- The user opens and shuts a benchtop oven's door by this pull, with four fingers behind it.
- It stands upright on the door's face, near the edge away from the hinge. Its middle line is 117.5 mm right of the door's centre, 257 mm from the hinge pin.
- Datum: the door's centre. The flat face available runs from the window's edge at 89 mm to the start of the door's bend at 129.5 mm.
- The door is 1.5 mm sheet with two 4.5 mm holes, 74 mm above and below the centre. M4 x 10 screws come through them from behind; no fixing may show in front.
- Load: up to 40 N, straight out from the door.
- It is handled many times a day, so no edge may feel sharp.
- Make 500 a year.

At 500 a year a casting die would not pay. I saw the pull from a tapered 6063 aluminium profile, mill out the finger gap and powder coat it black.

- The profile is 17 mm wide at the door and 12 mm at the front, and fits the 40 mm strip beside the window.
- The gap is 130 mm long and 19 mm deep, room for four fingers. Its inside corners have a 5 mm radius, which a milling cutter leaves anyway.
- The bar in front is 8 mm thick. With 40 N at mid-span it sees 40 × 130 / 4 / (12.7 × 8² / 6) = 10 MPa, even if the feet gave no support against bending.
- The edges that fingers pull on have a 1 mm bevel, and the long front edges a 1.5 mm radius. The bevel runs right round the gap on both sides, and round the rim of each end. If it stopped 5 mm short of each end of the gap, the gap's corners, the feet's inner edges and the rims of the two sawn ends would be sharp. Only the edges that lie on the door stay square.
- Each foot is tapped M4, 10 mm deep. The screws reach in 8.5 mm, so they clamp before they bottom.

The part in CadQuery (millimetres):

```python
"""Handle. The origin is the middle of its back, on the door's face, 117.5 mm right of the door's centre; x points up and z to the user."""

from math import radians, tan
import cadquery as cq

PITCH = {2.5: 0.45, 3: 0.5, 4: 0.7, 5: 0.8}
HANDLE_L = 170
HANDLE_H = 27
HANDLE_BASE = 17
HANDLE_FACE = 12
HANDLE_SLOPE = 10
HANDLE_BAR, HANDLE_GAP, HANDLE_R, HANDLE_SCREWS, HANDLE_TAP, HANDLE_DRILL = 8, 130, 5, (-74, 74), 10, 13
HANDLE_EDGE, HANDLE_BEVEL = 1.5, 1


def trapezoid(plane, base, top, depth):
    return (
        cq.Workplane(plane)
        .polyline([(-base / 2, 0), (base / 2, 0), (top / 2, HANDLE_H), (-top / 2, HANDLE_H)])
        .close()
        .extrude(depth, both=True)
    )


end = HANDLE_L / 2 - HANDLE_H * tan(radians(HANDLE_SLOPE))
gap = (
    cq.Workplane("XZ")
    .rect(HANDLE_GAP, 2 * (HANDLE_H - HANDLE_BAR))
    .extrude(HANDLE_BASE, both=True)
    .edges("|Y")
    .fillet(HANDLE_R)
)
screws = [(x, 0) for x in HANDLE_SCREWS]

handle = (
    trapezoid("YZ", HANDLE_BASE, HANDLE_FACE, HANDLE_L / 2)
    .edges("|X")
    .edges(">Z")
    .fillet(HANDLE_EDGE)
    .intersect(trapezoid("XZ", HANDLE_L, 2 * end, HANDLE_BASE))
    .cut(gap)
    # bevels the gap's edges on both sides, and the ends' upright edges, from which it runs on round the rims
    .faces("<Y or >Y")
    .edges("not(<Z or >Z)")
    .chamfer(HANDLE_BEVEL)
    .cut(cq.Workplane("XY").pushPoints(screws).circle(4 / 2).extrude(HANDLE_TAP))
    .cut(cq.Workplane("XY").pushPoints(screws).circle((4 - PITCH[4]) / 2).extrude(HANDLE_DRILL))
)

result = handle
```
